A vehicle has two grippers, and each gripper has two jaws with two fingers each. Design the finger, 96 a year, preferably one part for all positions.

Datum is the jaw's knuckle axis, with y toward the fingertips. The jaw ends in a tongue 16 mm wide and 16 mm thick, from a shoulder at y = 24 to y = 53. It is bored 8 mm at y = 34 and 5 mm at y = 47. One finger lies on each side of it, and the pin through the 8 mm hole spans 54 mm.

The knuckle lies 54 mm from the hand's middle plane. The jaw turns 20.9° inward to close and 18.3° outward to open. Closed, opposing tips should hold a 10 mm rope. Open, they should pass a 120 mm pipe.

Allow 200 N at one fingertip in any direction, about the most that shoulder or elbow can give with the arm stretched. The wrist isn't turned hard against a single fingertip. Sea water. Jaw, pin and dowel are stainless steel 316.

Pin length and tongue leave (54 − 16) / 2 = 19 mm for each finger. Both holes go straight through and the outline is the same from either face, so one part fits all eight places.

The root is straight and 16 mm wide, like the tongue. The 8 mm hole takes the pin, and a pressed 5 mm dowel stops the finger turning on it.

Beyond the tongue the finger bends inward, to a tip 17 mm off the knuckle's line at y = 106. Turned 20.9°, opposing tips come within about 2 mm. Turned 18.3° the other way, they stand about 141 mm apart.

At 200 N the finger sees about 15 MPa at the dowel in the jaw's plane, and 30 MPa at the 8 mm hole across it. Aluminium is ample and keeps weight off the arm's far end. Left bare, though, it corrodes in sea water where it touches the stainless jaw, pin and dowel. So the finger is anodised 25 µm thick and sealed, with both holes masked to keep their fits, and tongue, pin and dowel are coated with barrier paste when it is fitted. Gripping wears the anodising off the tips, and bare spots there can still corrode. The fingers are looked over after each dive, and a pitted one is replaced. The finger is milled from bar in two set-ups. A shallow groove crosses both faces at y = 76.

The model, in OpenSCAD:

```openscad
// Finger.

$fn = 96;

PALM_WIDTH = 54;
TONGUE = 16;
KNUCKLE_D = 8;
SEAM = [1, 0.4];
JAW_STEP = 24;
SECOND_KNUCKLE = 34;
PRONG_DOWEL = 47;
FINGER_SEAM = 76;
PRONG = [[8, JAW_STEP + 0.1], [8, 54], [6, 72], [-3, 98], [-9, 106], [-17, 106], [-16, 98], [-10, 72], [-8, 54], [-8, JAW_STEP + 0.1]];
PRESS = 0.015;

thickness = (PALM_WIDTH - TONGUE) / 2;
eps = 0.2;

function unit(v) = v / norm(v);

// The arc of radius r that rounds corner p between its neighbours a and b.
function arc(a, p, b, r, steps = 12) =
    let (
        u = unit(a - p),
        v = unit(b - p),
        angle = acos(u * v),
        centre = p + unit(u + v) * r / sin(angle / 2),
        start = p + u * r / tan(angle / 2) - centre,
        turn = sign(cross(p - a, b - p)) * (180 - angle)
    )
    [for (i = [0 : steps])
        let (t = turn * i / steps)
        centre + [start.x * cos(t) - start.y * sin(t), start.x * sin(t) + start.y * cos(t)]];

function corner_radius(p) = p.y > 105 ? 1.5 : p.y > 50 && p.y < 100 ? 20 : 0;

module outline() {
    n = len(PRONG);
    polygon([
        for (k = [0 : n - 1])
            let (p = PRONG[k], r = corner_radius(p))
            each r > 0 ? arc(PRONG[(k + n - 1) % n], p, PRONG[(k + 1) % n], r) : [p]
    ]);
}

// A hole through the finger.
module drilled(y, d) {
    translate([0, y, -eps])
        cylinder(d = d, h = thickness + 2 * eps);
}

module prong_holes() {
    drilled(SECOND_KNUCKLE, KNUCKLE_D);
    drilled(PRONG_DOWEL, 5 - PRESS);
}

difference() {
    linear_extrude(thickness)
        outline();
    prong_holes();  // masked when the finger is anodised, and fitted with barrier paste
    for (z = [0, thickness])  // the seam before its tip
        translate([0, FINGER_SEAM, z])
            cube([40, SEAM[0], 2 * SEAM[1]], center = true);
}
```
